Design the bracket that holds a hand grip under a swivel, so that a patient's wrist can turn while a machine bends the elbow.

Datum: the swivel's axis, at the bracket's upper face.

- A stainless steel swivel hub, 16 mm outside, is welded on the upper face. Hub and bracket share a 13 mm bore for bushes.
- Below the bracket, the swivel's flange, washer and screw head take 7 mm, 18 mm across.
- The grip's core is 97 mm long, with an M6 screw in each end. Its axis lies 67 mm below the datum, square to the swivel.
- The grip is 32 mm across, with a 38 mm flange at each end; 80 mm between them is left for the hand. Knuckles need 35 mm of free height over the grip.
- The patient may pull with 200 N in any direction.
- Bare hands, disinfectant. 200 a year.

Skin and disinfectant point to stainless steel without paint. A laser-cut strip of 304 with bends gives the shape without joints at the corners.

The hardest pull slants downward along the grip. Each side takes 100 N, at up to √(65² + 42.5²) = 78 mm from the hub's edge, so 7.8 N m bends the strip. At 20 x 4 mm that is 7,800 / 53.3 = 146 MPa, against a yield near 210. A 3 mm strip would reach 260 MPa.

The strip leaves the swivel flat, turns down through two 45 degree bends on each side, and ends in parallel arms 97 mm apart inside, so the grip's core fits between them. The sloped shoulders leave no square corners to knock. The bends have a 4 mm inner radius, one thickness.

About 40 mm stays free over the middle of the grip, and at least 35 mm over the hand's whole 80 mm; beyond that the shoulders leave less. This sets the upper bends 29 mm from the swivel's axis (`STIRRUP_TOP`). With the bends at 26 mm, only 32 mm would be free at the ends of the hand's 80 mm, 3 mm short of the need. The arms have 6.6 mm screw holes and rounded ends. The 13 mm bore is reamed with the hub in place, so that both bushes line up.

The model, in CadQuery:

```python
"""Stirrup. The origin lies on the swivel's axis, in the middle of the strip's thickness: 2 mm below the datum at its upper face."""

import math

import cadquery as cq

STIRRUP_T = 4
STIRRUP_W = 20
STIRRUP_TOP = 29  # leaves the knuckles 35 mm at the ends of the hand's 80 mm
STIRRUP_HALF = 50.5
STIRRUP_DROP = 65
BUSH_D = 13
GRIP_L = 2 * STIRRUP_HALF - STIRRUP_T
CLEAR = {2: 2.4, 3: 3.4, 4: 4.5, 5: 5.5, 6: 6.6, 8: 9}


def stirrup_corners(offset):
    """The corners of the strip's 45 degree bends, moved outward from its middle line by offset."""
    knee, end = STIRRUP_TOP - STIRRUP_HALF, -STIRRUP_DROP - STIRRUP_W / 2
    shift = offset * math.tan(math.radians(22.5))
    half, top = STIRRUP_HALF + offset, STIRRUP_TOP + shift
    return [(-half, end), (-half, knee + shift), (-top, offset), (top, offset), (half, knee + shift), (half, end)]


def block(offset, r):
    """The solid within the strip's surface at offset from its middle line, bent at radius r."""
    return (
        cq.Workplane("YZ")
        .polyline(stirrup_corners(offset))
        .close()
        .extrude(STIRRUP_W / 2, both=True)
        .edges("|X and (not <Z)")
        .fillet(r)
    )


stirrup = block(STIRRUP_T / 2, 4 + STIRRUP_T).cut(block(-STIRRUP_T / 2, 4))
stirrup = stirrup.edges("|Y").edges("<Z").fillet(STIRRUP_W / 2 - 1)

bush_hole = cq.Workplane("XY").circle(BUSH_D / 2).extrude(STIRRUP_T, both=True)
grip_bore = (
    cq.Workplane("XZ")
    .center(0, -STIRRUP_DROP)
    .circle(CLEAR[6] / 2)
    .extrude(GRIP_L, both=True)
)

result = stirrup.cut(bush_hole).cut(grip_bore)
```
